The left upper arm of our toy robot is split; you have the outer half. Origin: the pivot on which the arm spreads, an axis running fore and aft in the seam. x is back, y up, z outward. The shoulder's slot is 20.0 mm wide fore and aft. Its cross tube is about 8.0 mm where it enters your rear wall and 7.5 mm at the front, and at the rear an 8 × 2 mm O-ring is squeezed against the arm, which it presses onto the shoulder's crossed ribs at x −9.8 in front. The elbow lies at (−1.5, −47), parallel to z. The forearm's tongue there has radius 10.7 and fills z ±7; it swings from 14° behind straight to 90° forward, and its heel comes round about 13 mm behind the axis. The stop takes 0.1 N·m, shared with the inner half. That half brings a 7.5 mm tube to z 6.9, ending in a 5.6 mm cup for a 2.6 mm tapping screw, and a 2.65 mm hole at (3, −17), z −3.5 to −7. Build rate is 120,000 yearly.

Two joints at right angles meet in this half, so the seam goes through the spread pivot and square to the elbow. Both then mould without slides, in ABS.

At the top the arm is 19.6 mm wide, 0.2 mm clear of the slot on each side. Flat 13 mm seats give the shoulder's ribs in front and the O-ring at the rear an even face. The half bores are 8.13 mm at the rear and 7.69 mm in front, to follow the tube's taper.

At the elbow a round cap of 11 mm radius covers the tongue. A 5.5 mm boss enters the tube's cup at z 6.1 and takes the screw. Crossed ribs at z 7 bear on the tongue, so the forearm can't shift sideways toward this half.

The forearm's heel lands on a lip backed by a gusset: 0.1 N·m at 13 mm is about 8 N. A 2.4 mm peg at (3, −17) keeps the halves from turning about their single screw.

CAD program (build123d, mm):

```python
"""Left upper arm outer."""

import functools
import math
from build123d import *

def lean(degrees):
    return math.tan(math.radians(degrees))


def pair(value):
    return value if isinstance(value, tuple) else (value, value)


def polar(r, degrees, at=(0, 0)):
    return (at[0] + r * math.cos(math.radians(degrees)), at[1] + r * math.sin(math.radians(degrees)))


def rect(x0, y0, x1, y1):
    return [(x0, y0), (x1, y0), (x1, y1), (x0, y1)]


WALL = 1.6
DRAFT = 2  # shells
TAPER = 0.7  # ribs, bosses, pins and bores
SHUT_OFF = 3  # edges of windows, notches and open ends, where cavity and core shut on each other
RIB_COVE = WALL / 4
RIB = 1.2
PLAY = 0.25  # running clearance
SMOOTH = 99  # an ease that runs from one corner into the next
ELBOW = (-1.5, -47)
ARM_HEAD = [(10.4, -9.5, 9.5, 4.5, 4, 2.5, 2.2, 0), (7, -9.6, 9.6, 13, 10, 3, 2.5, SMOOTH), (-6, -9.6, 9.6, 14, 10.5, 3, 2.5, SMOOTH), (-15, -9.6, 9.6, 10.5, 9.5, 3, 2.5, 2), (-29, -9.6, 9.6, 10, 9, 3, 2.5, 0)]
BICEPS = [(-23.5, -11, 11.5, 11.5, 11, 3, 3, 0), ((-31, -27), -17, 14.5, 14.2, 13.7, 4, 4, 1.5), (-39, -11.5, 15, 14, 13.5, 4, 4, 1.5), ((-43, -46), -9, 13.5, 13, 12.5, 3, 3, 0)]
ELBOW_R, ELBOW_HALF, TONGUE_HALF = 11, 15.5, 7
ELBOW_STOP = [(9, -45.5), (15, -45.5), (15, -32), (13.5, -32)]  # a gusset behind the upper arm's lip, on which the forearm's heel lands
BIG = (2.6, 8, 5.3, 1.6)
PEG_D = 2.4
RING_GAP = 1.6
RING_SEAT = 12.4
CUP = 0.8
CUP_PLAY = 0.1
PIVOT_PLAY = 0.15
ARM_HALF = ARM_HEAD[1][2] + 0.2  # over the two seats of the spread pivot


def strip(a, b, wide):
    """The outline of a bar from a to b."""
    a, b = Vector(a), Vector(b)
    n = (b - a).normalized().cross(Vector(0, 0, wide / 2))
    return [(p.X, p.Y) for p in (a + n, b + n, b - n, a - n)]


def mitres(outline):
    """For each corner, its shift when all edges move inward by 1, and whether it is convex."""
    p = [Vector(*q[:2]) for q in outline]
    hand = math.copysign(1, sum(a.cross(b).Z for a, b in zip(p, p[1:] + p[:1])))
    n = [Vector(0, 0, hand).cross((b - a).normalized()) for a, b in zip(p, p[1:] + p[:1])]
    return [((a + b) / (1 + a.dot(b)), a.cross(b).Z * hand > 0) for a, b in zip(n[-1:] + n, n)]


def shrunk(outline, by):
    return [(p[0] + m.X * by, p[1] + m.Y * by) for p, (m, _) in zip(outline, mitres(outline))]


def contour(outline, r, z, by=0):
    """The outline at height z with its corners rounded by r (one radius, or one for each), moved inward."""
    p, ends = [Vector(*q, z) for q in shrunk(outline, by)], []
    for k, (_, convex) in enumerate(mitres(outline)):
        a, b = (p[k - 1] - p[k]).normalized(), (p[(k + 1) % len(p)] - p[k]).normalized()
        radius, half = r[k] if isinstance(r, (list, tuple)) else r, math.acos(a.dot(b)) / 2
        radius = radius and max(radius - (by if convex else -by), 0.2)
        ends.append((p[k] + a * radius / math.tan(half), radius and p[k] + (a + b).normalized() * radius * (1 / math.sin(half) - 1), p[k] + b * radius / math.tan(half)))
    edges = []
    for corner, following in zip(ends, ends[1:] + ends[:1]):
        edges += [Edge.make_three_point_arc(*corner)] if isinstance(corner[1], Vector) else []
        edges.append(Edge.make_line(corner[2], following[0]))
    return Wire(edges)


def slab(outline, z0, z1, r=0, draft=TAPER):
    """A drafted extrusion: the outline holds at z0 and narrows toward z1."""
    return Solid.make_loft([contour(outline, r, z0), contour(outline, r, z1, abs(z1 - z0) * lean(draft))], ruled=True)


def rib(a, b, z0, z1, thick=RIB):
    """A rib from a to b whose tip is at z0; it thickens toward its root at z1."""
    return slab(strip(a, b, thick), z0, z1, draft=-TAPER)


def leaning(tool, outline, side):
    """A core that comes out through a wall ends on a shut-off's slope, at that outline."""
    return solid(tool & slab(outline, 0, side * 30, draft=SHUT_OFF))


def blended(first, more, mode=Mode.SUBTRACT):
    """A room less what stands in it, or a skin with what grows out of it, with a radius at the roots."""
    joined = solid(first.cut(*more) if mode == Mode.SUBTRACT else first.fuse(*more))
    return joined.fillet(RIB_COVE, [edge for edge in new_edges(first, *more, combined=joined) if abs(edge.center().Z) > 0.01])


def post(at, d, z0, z1, draft=TAPER):
    """A round boss, pin or hole: d holds at z0 and narrows toward z1."""
    base, high = Plane((*at, z0), x_dir=(0.8, 0.6, 0), z_dir=(0, 0, z1 - z0)), abs(z1 - z0)
    return Solid.make_cone(d / 2, d / 2 - high * lean(draft), high, base) if draft else Solid.make_cylinder(d / 2, high, base)


def rod(a, b, d):
    a, b = Vector(a), Vector(b)
    return Solid.make_cylinder(d / 2, (b - a).length, Plane(a, z_dir=b - a))


def spun(profile, at=(0, 0), side=1):
    """A profile of (radius, height) revolved about Z; its ends are closed to the axis."""
    points = [(0, profile[0][1]), *profile, (0, profile[-1][1])]
    points = [(0.8 * r, 0.6 * r, side * z) for k, (r, z) in enumerate(points) if not k or (r, z) != points[k - 1]]
    return Pos(*at) * Solid.revolve(Face(Wire.make_polygon(points)), 360, Axis.Z)


def eased(points, eases, closed=False):
    """A polygon with eased corners, as the control points of straight and curved stretches."""
    count, cuts, out = len(points), [], []
    legs = [(k, (k + 1) % count) for k in range(count - (not closed))]
    for i, j in legs:
        run = points[j] - points[i]
        a, b = (min(eases[k] / run.length, 0.42) for k in (i, j))
        a, b = (0.5, 0.5) if eases[i] == eases[j] == SMOOTH else (1 - b, b) if eases[i] == SMOOTH else (a, 1 - a) if eases[j] == SMOOTH else (a, b)
        cuts.append([points[i] + run * a, points[j] - run * b])
    for i, j in legs:
        out += [[cuts[i - 1][1], points[i], cuts[i][0]]] * bool(eases[i]) + [cuts[i]] * (SMOOTH not in (eases[i], eases[j]))
    return out


def inward(rings, wall, closed, past):
    """The rings of a cage moved inward by the wall; an end with a past runs out by that much."""
    count, middle = len(rings[0]), sum((p for ring in rings for p in ring), Vector()) / (len(rings) * len(rings[0]))
    quads = {(i, j): (rings[i][j], rings[i][(j + 1) % count], rings[i + 1][(j + 1) % count], rings[i + 1][j]) for i in range(len(rings) - 1) for j in range(count - (not closed))}
    area = {key: (c - a).cross(d - b) for key, (a, b, c, d) in quads.items()}
    hand = math.copysign(1, sum(area[key].dot(middle - quads[key][0]) for key in quads))
    out = []
    for i, ring in enumerate(rings):
        planes = []
        if i in (0, len(rings) - 1):
            n = sum((a.cross(b) for a, b in zip(ring, ring[1:] + ring[:1])), Vector()).normalized()
            planes = [(n * math.copysign(1, n.dot(middle - ring[0])), wall if past[i > 0] is None else -past[i > 0], 1e8)]
        out.append([])
        for j, p in enumerate(ring):
            near = [area[key].normalized() * hand for key in ((i - 1, (j - 1) % count), (i - 1, j), (i, (j - 1) % count), (i, j)) if key in area]
            terms = planes + [(n, wall, 40 if abs(n.Z) < 0.1 else 1) for n in near] + [(Vector(e), 0, 0.03) for e in ((1, 0, 0), (0, 1, 0), (0, 0, 1))]
            a, b, c = (sum((n * (w * tuple(n)[k]) for n, _, w in terms), Vector()) for k in range(3))
            goal = sum((n * (w * d) for n, d, w in terms), Vector())
            if not closed and j in (0, count - 1):  # the rim stays in the parting plane
                a, b, c, goal = Vector(a.X, a.Y), Vector(b.X, b.Y), Vector(0, 0, 1), Vector(goal.X, goal.Y)
            shift = Vector(goal.dot(b.cross(c)), a.dot(goal.cross(c)), a.dot(b.cross(goal))) / a.dot(b.cross(c))
            out[-1].append(p + shift + sum((n * (d - n.dot(shift)) for n, d, _ in planes), Vector()) * (closed or 0 < j < count - 1))
    return out


def cage(rings, across, along, wall=0, closed=True, past=(None, None)):
    """A solid lofted through rings of corner points, flat at both ends, its edges eased across and along. Open rings start and end in the parting plane."""
    rings = [[Vector(p) for p in ring] for ring in rings]
    if wall:
        rings = inward(rings, wall, closed, past)
    if wall > 1:
        across, along = ([e if e > 2 else 0 for e in eases] for eases in (across, along))
    wire = lambda stretches: [Edge.make_line(*s) if len(s) == 2 else Edge.make_bezier(*s) for s in stretches]
    sections, faces = [eased(ring, across, closed) for ring in rings], []
    for stretch in zip(*sections):
        for net in zip(*(eased(column, along) for column in zip(*stretch))):
            a, b, c, d = net[0][0], net[0][-1], net[-1][-1], net[-1][0]
            flat = len(net) == len(net[0]) == 2 and abs((b - a).cross(d - a).normalized().dot(c - a)) < 1e-8
            faces.append(Face(Wire.make_polygon([a, b, c, d])) if flat else Face.make_bezier_surface([list(line) for line in net]))
    shut = [[] if closed else [[ring[0], ring[-1]]] for ring in (rings[0], rings[-1])]
    faces += [Face(Wire(wire(sections[0] + shut[0]))), Face(Wire(wire(sections[-1] + shut[1])))]
    if not closed:
        faces.append(Face(Wire(wire(eased([r[0] for r in rings], along) + eased([r[-1] for r in rings], along) + shut[0] + shut[1]))))
    return Solid(Shell(faces))


def limb(rows, side, wall=0, crown=0, ease=1.5, past=(None, None), rim=None):
    """One half of a faceted link, through its rows. With wall: the room inside it. rim: the row at an open end, which leans as a shut-off."""
    ends = [(Vector(r[1], pair(r[0])[0]), Vector(r[2], pair(r[0])[1])) for r in rows]
    outline = [e[0] for e in ends] + [e[1] for e in reversed(ends)]
    leans = [m * lean(DRAFT) for m, _ in mitres([tuple(p) for p in outline])]
    if rim is not None:  # its corners move back along the sides
        beside, across = rim + (1 if rim == 0 else -1), (ends[rim][1] - ends[rim][0]).normalized()
        for k, j in ((rim, beside), (-1 - rim, -1 - beside)):
            back = outline[j] - outline[k]
            leans[k] += back * (lean(SHUT_OFF) - lean(DRAFT)) / back.cross(across).length
    rings = []
    for k, (row, (front, rear)) in enumerate(zip(rows, ends)):
        deep, way = row[3 + (side < 0)], (rear - front).normalized()
        halves = [[p + m * h + way * u + Vector(0, 0, side * h) for u, h in ((0, 0), (0, deep - drop), (bevel, deep))]
                  for p, m, bevel, drop in zip((front, rear), (leans[k], leans[-1 - k]), (pair(row[5])[0], -pair(row[5])[1]), pair(row[6]))]
        top = [(halves[0][2] + halves[1][2]) / 2 + (leans[k] + leans[-1 - k]) * crown / 2 + Vector(0, 0, side * crown)] if crown else []
        rings.append(halves[0] + top + halves[1][::-1])
    if crown:  # the crowned ends stay flat
        for ring in (rings[0], rings[-1]):
            n = (ring[-1] - ring[0]).cross(ring[2] - ring[0]).normalized()
            ring[3] -= n * n.dot(ring[3] - ring[0])
    return cage(rings, [0, ease, ease, *[SMOOTH] * bool(crown), ease, ease, 0], [r[7] for r in rows], wall, False, past)


def one(first, *more):
    return first.fuse(*more) if more else first


def solid(shape):
    return Compound(shape) if isinstance(shape, list) else shape


def block(x0, y0, z0, x1, y1, z1):
    return Solid.make_box(abs(x1 - x0), abs(y1 - y0), abs(z1 - z0), Plane((min(x0, x1), min(y0, y1), min(z0, z1))))


def feature(part, formed_by, shapes):
    shapes = [s for shape in shapes for s in shape.solids()]
    if shapes:
        add(shapes, mode=Mode.ADD if formed_by == "melt" else Mode.SUBTRACT)
        part.features = [*getattr(part, "features", []), (formed_by, shapes)]


def grow(part, *shapes):
    """Add material."""
    feature(part, "melt", shapes)


def hollow(part, *shapes):
    """Cut from the hidden side."""
    feature(part, "core", shapes)


def sink(part, *shapes):
    """Cut from the side that shows."""
    feature(part, "cavity", shapes)


def shell(part, side, outside, room, keep=(), windows=(), rooted=()):
    """A half shell: the outside less its room, in which bosses and ribs stay standing, the rooted ones on a radius; they may reach past the parting plane.
    The steel in its windows butts on the core."""
    grow(part, one(*outside))
    sink(part, *windows)
    room = solid(one(*room).cut(*keep)) if keep else one(*room)
    hollow(part, blended(room, rooted) if rooted else room)
    past = [k for k in (*keep, *rooted) if min(side * k.bounding_box().min.Z, side * k.bounding_box().max.Z) < -0.01]
    grow(part, *(solid(k & block(-400, -400, 0, 400, 400, -side * 99)) for k in past))


def done(part, side=1, parting=0):
    piece = part.part
    piece.features, piece.side, piece.parting, piece.slide = part.features, side, parting, getattr(part, "slide", None)
    return piece


def boss(at, meet, side, head, screw=BIG, cup=CUP):
    return post(at, screw[2] + 2.2, meet - side * cup, side * 48, -TAPER) if side == head else post(at, 2 * screw[0] + 0.3, meet, side * 48, -TAPER)


def bore(part, at, meet, side, head, screw=BIG, deep=0, play=CUP_PLAY):
    d, long, well, floor = screw
    if side == head:
        sink(part, post(at, well, meet + side * floor, side * 60, -TAPER), post(at, d + 0.3, meet - side, meet + side * (floor + 1), 0))
        hollow(part, post(at, 2 * d + 0.3 + play, meet, meet - side * 0.9, -3))
    else:
        hollow(part, post(at, 0.8 * d + 0.04, meet - side, meet + side * (deep or long - floor + 0.8)))


def tube_d(back):
    """The diameter of a screw's tube, that far back from where it meets its boss."""
    return BIG[2] + 2.2 + 2 * (back + CUP) * lean(TAPER)


def pivot_meet(half):
    """A pivot's tube runs right through both walls of the part that it carries."""
    return half - CUP - 0.1


def pivot_bore(half, near):
    """The bore in that part's wall on the screw's side, or in the far one."""
    return tube_d(pivot_meet(half) + half if near else WALL - CUP) + PIVOT_PLAY


def pivot(at, half, side, head):
    """A friction pivot round a part of that half width: a collar for the O-ring on the screw's side, a ribbed shoulder on the other."""
    meet = -head * pivot_meet(half)
    if side == head:
        return [boss(at, meet, side, head), post(at, RING_SEAT, side * (half + RING_GAP), side * 48, -TAPER)]
    return [boss(at, meet, side, head), *(rib(polar(5.8, a, at), polar(-5.8, a, at), side * half, side * 48) for a in (45, 135))]


def stepped_bore(half, near, far):
    """Both bores of a pivot along X: from near, on the screw's side, to far."""
    return rod((near, 0, 0), (0, 0, 0), pivot_bore(half, True)) + rod((0, 0, 0), (far, 0, 0), pivot_bore(half, False))


def upper_arm_skin(side, wall=0):
    return one(limb(ARM_HEAD, side, wall, ease=2), limb(BICEPS, side, wall))


def ear(at, r, z0, z1, side, wall=0):
    """A round cap over a joint, with a bevelled rim."""
    return spun([(r - wall + 0.2, z0), (r - wall - 0.2, z1 - 2.2 - wall / 2), (r - 2.4 - wall / 2, z1 - wall)], at, side)


def upper_arm_half(side):
    disc = lambda wall: ear(ELBOW, ELBOW_R, 0, ELBOW_HALF, side, wall)
    with BuildPart() as part:
        keep = pivot(ELBOW, TONGUE_HALF, side, -1) + [post((3, -17), PEG_D, -6.5, 30, -TAPER) if side > 0 else post((3, -17), 4.6, -3.5, -30, -TAPER)]
        keep.append(slab(ELBOW_STOP, 0, side * 30, draft=-TAPER))
        seats = [solid(rod((k * (ARM_HALF - 1), 0, 0), (k * (ARM_HALF + 1), 0, 0), RING_SEAT + 0.6) & slab(rect(-ARM_HALF, -9, ARM_HALF, 9), 0, side * 9, draft=0.5)) for k in (1, -1)]
        shell(part, side, [upper_arm_skin(side), disc(0), *seats], [upper_arm_skin(side, WALL), disc(WALL)], keep)
        sink(part, spun([(5, ELBOW_HALF - 0.5), (5.7, ELBOW_HALF + 0.1)], ELBOW, side))
        bore(part, ELBOW, pivot_meet(TONGUE_HALF), side, -1)
        hollow(part, leaning(stepped_bore(ARM_HALF, 12, -12), rect(-11, -9, 11, 9), side),
               solid(post(ELBOW, 2 * ELBOW_R + 1.15, side * (TONGUE_HALF + 0.25), 0, -SHUT_OFF) - post(ELBOW, RING_SEAT + 0.6, -20, 20, 0)))
        if side < 0:
            hollow(part, post((3, -17), PEG_D + PLAY, -2.5, -7, 0))
    return done(part, side)


@functools.cache
def make_left_upper_arm_outer():
    return upper_arm_half(1)


result = make_left_upper_arm_outer()
```
